Design the screwed piece that joins a valve's actuator to its body and houses the lower stem packing. Unscrewing it must release actuator, spindle and disc together. Heights are from the top of the body's neck.

- Neck: 32 mm outside, M27 x 1.5, tapped 16 mm deep. A ledge at -18.5 carries a graphite gasket, 22 x 25.2 x 2 mm, to be squeezed to 1.2 mm. Below it is a 22 mm throat.
- The open disc reaches up to -31.5.
- A 316L gland tube, 19.96 mm outside and 14 mm bore, carries the actuator. Its foot stands at +1.
- Spindle: 7.95 mm.
- Packing, from below: a wiper 13.95 mm across and 10 mm high, its 118° conical foot at -24.3; then 9 mm of 14 mm V-rings, free lips 14.3 mm. A spring loads them with 34.7 N/mm × 9.3 mm = 323 N.
- Water, steam and oils at -5 to 160 °C, 16 bar, 24 bar in proof tests.
- Aiming the air ports puts about 12 N m on it, which must not undo it.
- Yearly need: 5,000.

The gasket must be squeezed by the same amount each time the valve is serviced. So a collar lands on the neck, metal to metal, 17.3 mm above the face that presses the gasket. That leaves 18.5 − 17.3 = 1.2 mm for the graphite. A 21.9 mm pilot in the throat shuts it in on the inside.

The packing room is a plain 14 mm bore. Its floor has the wiper's 118° cone, so the spring's 323 N wedges the wiper's lip inwards on the spindle. An 8.5 mm hole lets the spindle through without touching.

The tube sits in a 20 mm socket, 5 mm deep, and is laser-welded all round. At the socket's floor the packing bore opens to 14.8 mm, which leads the V-rings' 14.3 mm lips across the joint.

It is turned from 30 mm hexagon bar in 316, so the spanner faces need no milling. Tightened with 45 N m it should come undone at about 35 N m, well above the 12 N m of aiming; this is an estimate to be tested.

The part in FreeCAD (millimetres):

```python
"""Nipple. Its z = 0 is the face that presses the gasket, 17.3 below the top of the neck.

Names that end in _Z are heights above the valve's pipe axis.
"""

from math import cos, radians, tan

import FreeCAD as App
import Part
from FreeCAD import Vector

EDGE = 0.5
LEAD_W, LEAD_L = 0.4, 1.2  # the cone that leads the V-rings into the packing bore
COARSE = 1.5
TOP_Z = 75.5
THROAT_D = 22
LEDGE_Z = 57
NECK_THREAD = 27
NECK_TAPPED = 16
NIPPLE_AF, NIPPLE_HEAD, TUBE_Z = 30, 5.3, 81.5
TUBE_D = 20
GASKET_D, GASKET_T = 25.2, 1.2  # as fitted: squeezed from 2 when the nipple lands on the neck
PILOT_H = 7.5
TUBE_SPIGOT = 5
ROD_HOLE = 8.5
PACKING_D = 14
WIPER_FLOOR = -7
WIPER_CONE = 118
NIPPLE_Z = LEDGE_Z + GASKET_T
NIPPLE_H, NIPPLE_STOP = TUBE_Z - NIPPLE_Z, TOP_Z - NIPPLE_Z


def section(*corners):
    """An upright face through corners (r, z)."""
    points = [Vector(r, 0, z) for r, z in corners]
    return Part.Face(Part.makePolygon(points + points[:1]))


def male_thread(d, pitch, tip, shoulder):
    """Corners of a thread from its chamfered tip up to the relief under a shoulder."""
    r, root, relief = d / 2, d / 2 - 0.7 * pitch, shoulder - 1.5 * pitch
    return [(root, tip), (r, tip + 0.7 * pitch), (r, relief), (root, relief), (root, shoulder)]


def hexagon_chamfer(af, z, way):
    """Corners of the 18 degree chamfer on a hexagon's face at z, from that face outward."""
    out = af / 2 / cos(radians(30)) + 0.2
    return [(af / 2 - 0.2, z), (out, z + way * (out - af / 2 + 0.2) * tan(radians(18)))]


def wiper_cone(d, floor=0):
    """A corner on the cone by which the packing spring closes the wiper's lip on the spindle."""
    return d / 2, floor + (d - ROD_HOLE) / 2 / tan(radians(WIPER_CONE / 2))


PILOT_R, SOCKET_FLOOR = (THROAT_D - 0.1) / 2, NIPPLE_H - TUBE_SPIGOT
NIPPLE_NOSE = [(PILOT_R - EDGE, -PILOT_H), (PILOT_R, EDGE - PILOT_H), (PILOT_R, 0), (GASKET_D / 2, 0)]
NIPPLE_TIP = NIPPLE_STOP - NECK_TAPPED + 2.5 * COARSE  # clear of the tap's lead
NIPPLE_THREAD = [(GASKET_D / 2, NIPPLE_TIP), *male_thread(NECK_THREAD, COARSE, NIPPLE_TIP, NIPPLE_STOP)[1:]]
NIPPLE_COLLAR = [(NIPPLE_AF / 2 - 0.2, NIPPLE_STOP), *hexagon_chamfer(NIPPLE_AF, NIPPLE_H - NIPPLE_HEAD, 1)]
NIPPLE_INSIDE = [(TUBE_D / 2, NIPPLE_H), (TUBE_D / 2, SOCKET_FLOOR), (PACKING_D / 2 + LEAD_W, SOCKET_FLOOR), (PACKING_D / 2, SOCKET_FLOOR - LEAD_L),
                 wiper_cone(PACKING_D, WIPER_FLOOR)]

profile = section((ROD_HOLE / 2, -PILOT_H), *NIPPLE_NOSE, *NIPPLE_THREAD, *NIPPLE_COLLAR, *hexagon_chamfer(NIPPLE_AF, NIPPLE_H, -1)[::-1],
                  *NIPPLE_INSIDE, (ROD_HOLE / 2, WIPER_FLOOR))
nipple = profile.revolve(Vector(0, 0, 0), Vector(0, 0, 1), 360)

corner = Vector(NIPPLE_AF / 2 / cos(radians(30)), 0, -NIPPLE_H)
hexagon = Part.makePolygon([App.Rotation(Vector(0, 0, 1), 60 * (i % 6)).multVec(corner) for i in range(7)])
nipple = nipple.common(Part.Face(hexagon).extrude(Vector(0, 0, 2 * NIPPLE_H)))

result = nipple
Part.show(result)
```
